- Carries part of a tracked robot's weight on the inside of the lower belt run.
- Datum: the belt's inner edge, measured outward; the belt is 105 mm wide.
- Wheel axis: 32 mm above the belt's tooth tips.
- The belt's guide rib is 10 mm wide, stands 2 mm above the teeth, and has its middle at 52.5 mm.
- Fixed sleeve with two sealed 6003 bearings (17 × 35 × 10 mm), at 4 to 14 mm and at 77 to 87 mm.
- A 20 mm washer and a 16 mm screw head hold the sleeve's outer end and reach 99.3 mm. They must not stand out beyond this part.
- The hull-side frame ends at 0 mm.
- Load 1 kN on rough ground; about 275 rpm.
- Mud, grit and water. 160 a year.

The height above the belt sets the diameter at 64 mm. I make the wheel as one wide roller, 98 mm long, so that the teeth are carried over almost the whole belt. It starts 2 mm inside the belt's edge and reaches 100 mm, just past the screw head.

It is turned from 6061 in two chuckings and anodised. The bearing seats are 34.98 mm, a tight fit for outer rings that turn with the wheel. Between them the bore narrows to 29 mm and leaves a shoulder for each bearing.

A groove 12 mm wide and 3 mm deep takes the guide rib with 1 mm to spare at each side and at the bottom. The rib then steers the belt but carries no weight. Under the groove the wall is still 14.5 mm thick, far more than 1 kN asks.

CAD program (build123d, mm):

```python
"""Road wheel. z = 0 is its hull-side end, 2 mm outward of the belt's inner edge; z points outward. BELT_X and ROLLER_X count from the robot's middle."""

import math
from collections import namedtuple
from build123d import *

WIDTH = 550
BELT_W = 105
GUIDE_W = 12
BELT_X = WIDTH / 2 - BELT_W
ROLLER_D = 64
ROLLER_X = 172
ROLLER_W = 98
ROLLER_BEARING_Z = (2, 75)
Via = namedtuple("Via", "u v")  # a point that an arc passes through


def outline(points, plane=Plane.XY):
    """A face through corners (u, v); a third number rounds the corner, or chamfers it if negative."""
    run = []
    for k, p in enumerate(points):
        here = Vector(*p[:2])
        if len(p) == 2:
            run.append((here, isinstance(p, Via)))
            continue
        a, b = ((Vector(*q[:2]) - here).normalized() for q in (points[k - 1], points[(k + 1) % len(points)]))
        half = math.radians(a.get_angle(b)) / 2
        back = -p[2] if p[2] < 0 else p[2] / math.tan(half)
        crown = [(here + (a + b).normalized() * (p[2] / math.sin(half) - p[2]), True)] if p[2] > 0 else []
        run += [(here + a * back, False), *crown, (here + b * back, False)]
    edges = []
    for (a, on_arc), (b, via), (c, _) in zip(run, run[1:] + run[:1], run[2:] + run[:2]):
        if not on_arc and (b - a).length > 1e-6:
            edges.append(Edge.make_three_point_arc(a, b, c) if via else Edge.make_line(a, b))
    face = Face(Wire(edges))
    return plane * (face if face.normal_at().Z > 0 else -face)


def section(points):
    """Half the section of a turned piece, as (radius, height)."""
    return outline(points, Plane.XZ)


def guide_groove(r, floor_r, middle):
    return [(r, middle - GUIDE_W / 2), (floor_r, middle - GUIDE_W / 2), (floor_r, middle + GUIDE_W / 2), (r, middle + GUIDE_W / 2)]


ROLLER_SEAT = 17.49
ROAD_WHEEL = [(ROLLER_SEAT, 0, -0.5), (ROLLER_D / 2, 0, -1), *guide_groove(ROLLER_D / 2, ROLLER_D / 2 - 3, BELT_X + BELT_W / 2 - ROLLER_X), (ROLLER_D / 2, ROLLER_W, -1), (25, ROLLER_W), (25, ROLLER_W - 3),
              (ROLLER_SEAT, ROLLER_W - 3, -0.5), (ROLLER_SEAT, ROLLER_BEARING_Z[1]), (14.5, ROLLER_BEARING_Z[1]), (14.5, ROLLER_BEARING_Z[0] + 10), (ROLLER_SEAT, ROLLER_BEARING_Z[0] + 10)]
profile = ROAD_WHEEL

with BuildPart() as part:
    revolve(section(profile), Axis.Z)

result = part.part
```
